Each wire terminal in our limit switch needs a small plate under its screw to grip the core. With eight terminals a switch, that is 96,000 a year.

Zero is the screw's axis on the face of the terminal, a flat brass strip 8 wide. The flat runs from -5, where the strip bends away, to 4.3 at the open end. The screw is M3.5 with a 7 mm head, tightened to 0.8 N m.

The wire comes in from the open end, parallel to the strip, with its centre 2.55 to one side of the screw. It ends in a ferrule 1.4 mm square that reaches in to -3.7. Some terminals have the wire on the left and some on the right, and one plate must suit both. It has to press flat on the ferrule although there is a wire on one side only. The chamber is 8.2 across the strip. It is dry inside, but parts sit in stores first.

A wire on one side only would tip a flat plate, so this one has a heel. It is bent down 1.4 mm at the closed end, as high as the ferrule, and stands on the terminal across its full width. The plate then lies level whichever side the wire is on. The heel also stands just beyond the ferrule's end and stops a wire that is pushed too far.

The plate is 9 mm long, from -5 to 4, so it covers nearly all of the ferrule. At 7.6 mm wide it reaches 3.8 mm from the screw, past the ferrule's outer edge at 3.25 mm, and it cannot turn in the 8.2 mm chamber. The hole is 3.7 mm for the M3.5 screw.

It only clamps and need not carry the current, so 0.8 mm mild steel serves. It is pierced, bent and parted in one progressive die and zinc plated against rust in stores.

The model, in FreeCAD:

```python
"""Clamp plate. Its heel stands on the terminal, so that the plate lies square on the wire.

Zero is on the screw's axis at the plate's underside, 1.4 above the face of the terminal; +x points to the open end, +y away from the terminal.
"""

import math

import FreeCAD as App
import Part
from FreeCAD import Vector

STRIP_T = 1.2
STRIP_BEND_R = 1.5
STRIP_R = 0.6
LEG_X = 10.8
TERMINAL_X = 18.5
CLAMP_T, CLAMP_W, CLAMP_L, CLAMP_BEND_R, CLAMP_HOLE = 0.8, 7.6, 9, 0.6, 3.7
FERRULE = 1.4
BEND_END_X = LEG_X + STRIP_T + STRIP_BEND_R
CLAMP_HEEL = TERMINAL_X - BEND_END_X

heel, toe = -CLAMP_HEEL, CLAMP_L - CLAMP_HEEL
z = -CLAMP_W / 2
bend = Vector(heel + CLAMP_T + CLAMP_BEND_R, -CLAMP_BEND_R, z)


def bend_arc(radius):
    """Quarter circle about the bend's centre, from the heel's side to the plate's."""
    d = radius * math.sqrt(0.5)
    return Part.Arc(bend + Vector(-radius, 0, 0), bend + Vector(-d, d, 0), bend + Vector(0, radius, 0)).toShape()


outer = bend_arc(CLAMP_BEND_R + CLAMP_T)
inner = bend_arc(CLAMP_BEND_R)
heel_end = Part.makePolygon([
    Vector(heel, bend.y, z),
    Vector(heel, -FERRULE, z),
    Vector(heel + CLAMP_T, -FERRULE, z),
    Vector(heel + CLAMP_T, bend.y, z),
])
toe_end = Part.makePolygon([
    Vector(bend.x, 0, z),
    Vector(toe, 0, z),
    Vector(toe, CLAMP_T, z),
    Vector(bend.x, CLAMP_T, z),
])
section = Part.Face(Part.Wire(heel_end.Edges + [inner] + toe_end.Edges + [outer]))
plate = section.extrude(Vector(0, 0, CLAMP_W))

corners = [e for e in plate.Edges if e.BoundBox.XMin > toe - 0.001 and e.BoundBox.ZLength < 0.001]
plate = plate.makeFillet(STRIP_R, corners)
plate = plate.cut(Part.makeCylinder(CLAMP_HOLE / 2, CLAMP_T, Vector(0, 0, 0), Vector(0, 1, 0)))

result = plate
Part.show(result)
```
